The inner end of a drone's tubular boom, 18 mm outside and 16 mm inside, needs support where a split clamp 9.6 mm wide squeezes it, centred 7 mm from the tube's end. The clamp also presses on the tube with 82 N at full thrust, and from above and below it pushes a 2.9 mm peg through the wall, whose tip stands 0.4 mm into the bore. Three 2.5 mm motor leads and a lamp lead run through the tube and bend sharply as they leave it, in constant vibration. The corner of a circuit board stands 3 mm from the tube's end. Each aircraft has four such ends, so 400 parts are needed a year.

The part is a round sleeve with an open middle, so it is turned from acetal rod, which cuts cleanly and is smooth against cable insulation.

The sleeve is 15.9 mm across, an easy fit in the bore, and 14 mm long. The clamp's grip ends 11.8 mm from the tube's end, so the sleeve reaches about 2 mm past it. A 13 mm bore leaves a wall of 1.45 mm and ample room for the leads.

A flange 1.5 mm thick covers the tube's cut end and leaves as much again to the board, and its chamfered mouth keeps the leads off that edge. At 17.6 mm it stays inside the tube's outline.

No glue or screw is needed. A groove 3.5 mm wide, centred 7 mm from the flange, receives the tips of the clamp's pegs and holds the plug in. Its floor is 14.8 mm across, which clears the tips by 0.2 mm and leaves 0.9 mm of wall.

The part in build123d (millimetres):

```python
"""Root plug."""

from build123d import *

MOTOR_RADIUS = 311  # motors on a 440 square
BOOM_START = 41
CLAMP_RADII = (48, 84)
PLUG_D = 15.9
PLUG_BORE = 13
PLUG_EDGE = 0.5
PLUG_FLANGE_D = 17.6
PLUG_FLANGE = 1.5
ROOT_PLUG_L, PLUG_GROOVE = 14, (14.8, 3.5)  # the groove's diameter and width
POD_PEG_X = -20.5


def section(*points):
    """The half section (radius, z) of a turned piece."""
    with BuildSketch(Plane.XZ, mode=Mode.PRIVATE) as half:
        with BuildLine():
            Polyline(*points, close=True)
        make_face()
    return half.sketch


BOOM_HOLES = [r - BOOM_START for r in (*CLAMP_RADII, MOTOR_RADIUS + POD_PEG_X)]
ROOT_PLUG = (ROOT_PLUG_L, BOOM_HOLES[0])


def boom_plug(length, groove):
    """Keeps the boom's end from being crushed, and its flange keeps the leads off the cut fibres. The tip of a peg in its groove keeps it in."""
    r, bore, edge = PLUG_D / 2, PLUG_BORE / 2, PLUG_EDGE
    floor, low, high = PLUG_GROOVE[0] / 2, -groove - PLUG_GROOVE[1] / 2, -groove + PLUG_GROOVE[1] / 2
    with BuildPart() as plug:
        revolve(section((bore, -length), (r - edge, -length), (r, edge - length), (r, low), (floor, low), (floor, high), (r, high), (r, 0), (PLUG_FLANGE_D / 2, 0),
                        (PLUG_FLANGE_D / 2, PLUG_FLANGE), (bore + edge, PLUG_FLANGE), (bore, PLUG_FLANGE - edge)), Axis.Z)
    return plug.part


result = boom_plug(*ROOT_PLUG)
```
